Between the glowing band and the white cone of a small robot's body runs a thin line that should look like polished metal. Dimensions are from the centre of its underside, with the back at +Y.

- The band lies below at height 0, the cone above at 2.2. The outside must continue their slope, from Ø60.8 below to Ø59 above.
- The cone's lip, Ø55.4, passes down through the middle. A key on it, 2 wide, reaches radius 28.4 at the back.
- The band has a small gate mark on its top at radius 28.6 on the −X side, which must not hold the joint open.
- On the +X side the band has a notch at the same radius.
- Three screws further in clamp the stack.
- Light and cheap: 20,000 a year, in cabins up to 70 °C.

A turned metal ring would give the look, but it would be heavier and cost more per piece than a moulding at this volume. Plating-grade ABS takes a chrome layer well, so the ring is moulded and then chrome plated.

Its section follows from the slope outside and a bore of 55.8 mm, which leaves 0.2 mm a side round the lip. That makes the wall 1.6 mm at the top and 2.5 mm at the bottom. Small chamfers break all four edges.

A notch 2.2 mm wide at the back takes the cone's key, so the ring can't turn. The gate must not show in the chrome, so it sits on the underside over the band's notch. On the opposite side a relief 0.5 mm deep clears the band's own gate mark, and both faces close fully.

CAD program (FreeCAD, mm):

```python
"""Trim ring."""

import math
import FreeCAD as App
import Part
from FreeCAD import Vector

TRIM_Z = 23.1
CONE_Z = 25.3
CONE_R = 29.5
CONE_ANGLE = 22.4
SLOPE = math.tan(math.radians(CONE_ANGLE))
SEAM = 0.15  # chamfer on the edges of band and cone at a seam; the ring's own edges take half
CONE_LIP_R = 26.5
LIP_T = 1.2
KEY_W = 2
PIN_GATE_R, RELIEF_W, RELIEF_D = 28.6, 2.2, 0.5  # band and trim ring are gated on the faces that meet


def cone_r(z):
    """Radius of the body's sloping outside at a height above the table, where the ring's underside is at TRIM_Z; the ring itself is built from 0."""
    return CONE_R - SLOPE * (z - CONE_Z)


def section(*points):
    """Half a section in radius and height."""
    corners = [Vector(0, r, z) for r, z in points]
    return Part.Face(Part.makePolygon(corners + corners[:1]))


STACK_BORE = CONE_LIP_R + LIP_T + 0.2


def key_way(z, height):
    """Notch for the cone's key, at the back."""
    width, depth = KEY_W + 0.2, 1.2
    return Part.makeBox(width, depth, height, Vector(-width / 2, STACK_BORE - depth / 2, z))


def gate_relief(side, z):
    """Notch in a face that clears its neighbour's gate mark."""
    length = 2 * (PIN_GATE_R - STACK_BORE) + RELIEF_W - 0.4
    corner = Vector(side * STACK_BORE - length / 2, -RELIEF_W / 2, z - RELIEF_D)
    return Part.makeBox(length, RELIEF_W, 2 * RELIEF_D, corner)


height = CONE_Z - TRIM_Z
profile = section((STACK_BORE, 0), (cone_r(TRIM_Z), 0), (cone_r(CONE_Z), height), (STACK_BORE, height))
ring = profile.revolve(Vector(0, 0, 0), Vector(0, 0, 1), 360)
ring = ring.makeChamfer(SEAM / 2, [e for e in ring.Edges if isinstance(e.Curve, Part.Circle)])
ring = ring.cut(key_way(0, height))
ring = ring.cut(gate_relief(-1, 0))

result = ring.removeSplitter()
Part.show(result)
```
